Each large housing of our robot arm has a round service opening, and this part closes it. Datum is the housing's end face, Ø188 outside, with a bore of Ø166.

A separate ring holds the part down. The ring has a bore of Ø153. Its lower face lies 2.5 mm above the datum and its upper face 5 mm above. Inside its outer rim there is room for Ø185. Its four M3 screws stand on Ø177, at 45° to the housing's branch.

The opening must keep out dust and splashing water; a 2 mm O-ring is available for that. Behind the opening, terminals begin nearly 9 mm below the datum. Straps and boxes will knock against the outside, which should be flush with the ring. The depot has to get the part off with a screwdriver, even when the seal sticks. An arm has three, so make 1800 a year.

At 1800 a year an injection mould pays, and ABS takes knocks and is cheap to replace. Its disc and edge are both 2.5 mm thick, so they fill and cool evenly.

The middle is a raised disc, 152 mm across, flush with the ring at 5 mm. Round it runs an edge of Ø184.2, 2.5 thick, which the ring clamps. Both have 0.8 mm of play in diameter. Four slots in the edge let the M3 screws past.

A thin skirt reaches 4.5 mm into the bore, well short of the terminals. It is Ø162.8, which leaves the O-ring 1.6 mm and squeezes its 2 mm cord by a fifth. A bead, 0.5 high, keeps the O-ring on the skirt when the cap is pulled out. The groove behind the bead is an undercut, so the mould needs two slides.

Two notches under the edge, 8 mm wide, take a screwdriver. The ring hides them, so they don't collect dirt. The inside corner is rounded to 1.25 mm.

CAD program (OpenSCAD, mm):

```openscad
// Shoulder cap.

$fn = 96;

CAP_PLAY = 0.8;  // of a cap in its ring
// bead that keeps a cap's O-ring, and the notches that it is prised off by
CAP_BEAD = 0.5;
PRY_W = 8;
PRY_L = 3;
CLEARANCE = 3.4;

joint_d = 188;
lid = 5;  // thickness of the cap ring
window = 153;  // bore of the cap ring
cap_circle = 177;
cap_m = 3;
cap_wall = 2.5;
cord = 2;
rim = 166;

// Diameter of the room under the ring for the cap's edge, before CAP_PLAY is taken off, and the edge's thickness.
d = joint_d - 3;
t = lid - cap_wall;
spigot = rim - 1.6 * cord;  // squeezes the O-ring by a fifth
groove = 1.5 * cord;
hollow = min(window - 2 * cap_wall, spigot - 3.2);
bead = spigot + 2 * CAP_BEAD;
depth = groove + 3 * CAP_BEAD;
eps = 0.01;

function unit(v) = v / norm(v);

function point(c) = [c[0] / 2, c[1]];

function chamfered(p, u, v, size) = [p + size * u, p + size * v];

function rounded(p, u, v, r, n = 24) =
    let (half = acos(u * v) / 2, w = unit(u + v), side = unit(u - v), middle = p + w * r / sin(half))
    [for (i = [0 : n])
        let (a = (90 - half) * (1 - 2 * i / n))
        middle + r * (side * sin(a) - w * cos(a))];

// A half section through corners (diameter, z). A third number chamfers that corner; a negative one rounds it.
function section(corners) =
    let (n = len(corners))
    [for (i = [0 : n - 1])
        let (c = corners[i],
             p = point(c),
             u = unit(point(corners[(i + n - 1) % n]) - p),
             v = unit(point(corners[(i + 1) % n]) - p))
        each len(c) < 3 ? [p] : c[2] > 0 ? chamfered(p, u, v, c[2]) : rounded(p, u, v, -c[2])];

// Revolves a half section about the z axis.
module spin(corners) {
    rotate_extrude($fn = 360)
        polygon(section(corners));
}

// Two notches under a cap's edge, which its ring hides
module pry_notches() {
    for (a = [90, 270])
        rotate([0, 0, a])
            translate([(d - CAP_PLAY) / 2 - PRY_L, -PRY_W / 2, -eps])
                cube([joint_d / 2, PRY_W, 0.45 * t + eps]);
}

// notches for the ring's screws
module screw_notches() {
    translate([0, 0, -eps])
        linear_extrude(t + 2 * eps)
            for (a = [45 : 90 : 315])
                rotate(a)
                    hull()
                        for (x = [0, 2 * cap_m])
                            translate([cap_circle / 2 + x, 0])
                                circle(d = CLEARANCE);
}

difference() {
    spin([
        [0, lid],
        [window - CAP_PLAY - 0.2, lid, 0.3],
        [window - CAP_PLAY, t],
        [d - CAP_PLAY - 0.1, t],
        [d - CAP_PLAY, 0],
        [spigot, 0],
        [spigot, -groove],
        [bead, -groove - CAP_BEAD],
        [bead - 0.1, -depth, 0.3],
        // underside
        [spigot - 3, -depth],
        [spigot - 3.2, 0],
        [hollow, 0],
        [hollow - 1, t, -cap_wall / 2],
        [0, t]
    ]);
    pry_notches();
    screw_notches();
}
```
